A slip clutch protects the drive of a robot's swinging track arm. Springs press this part, with a friction lining glued to it, on a steel disc.

- Lining: 92 mm bore, 116 mm outside.
- Twelve spring packs of 14 mm diameter stand on it, on a 128 mm circle, each pressing 1,140 N. An M6 screw runs through each pack into the arm behind.
- The part turns with the arm and passes on half of the 500 N m at which the clutch slips.
- Inside it, screw heads reach out to a radius of 34 mm. Outside, the wheel leaves a 206 mm bore.
- Up to 10 mm of thickness.
- Dry, inside a wheel that meets rain and dust.
- Yearly need: 60.

The lining and the spring circle set the width: 84 mm inside and 144 outside, so each pack's whole 14 mm foot has a seat. It is a flat ring with round holes, so I laser-cut it from 8 mm 6061-T6 and drill it in a jig. Twelve 6.6 mm holes let the screws through. They also carry the torque: 250 N m at a 64 mm radius is 326 N a screw.

The springs press 12 mm outside the lining's mean radius, which tries to dish the ring. The moment is 13.7 kN × 12 mm / 2π = 26 N m. Through a hole the section modulus is 250 mm³, so the stress is about 105 MPa, well under yield.

The ring does cone by about 0.2 mm across the lining, which shifts the pressure outward. The slip torque must therefore be measured after bedding in.

The part in OpenSCAD (millimetres):

```openscad
// Pressure ring.

$fn = 96;

inside = 84;
outside = 144;
t = 8;

clear_6 = 6.6;          // clearance hole for M6

// Clutch screws
screw_radius = 64;
screw_count = 12;
screw_start = 15;

eps = 0.01;


module ring(radius, count, start = 0) {
    for (k = [0 : count - 1])
        rotate([0, 0, start + 360 * k / count])
            translate([radius, 0, 0])
                children();
}


module bore(d, depth) {
    translate([0, 0, -eps])
        cylinder(d = d, h = depth + 2 * eps);
}


difference() {
    cylinder(d = outside, h = t, $fn = 192);
    bore(inside, t, $fn = 192);
    ring(screw_radius, screw_count, screw_start)
        bore(clear_6, t);
}
```
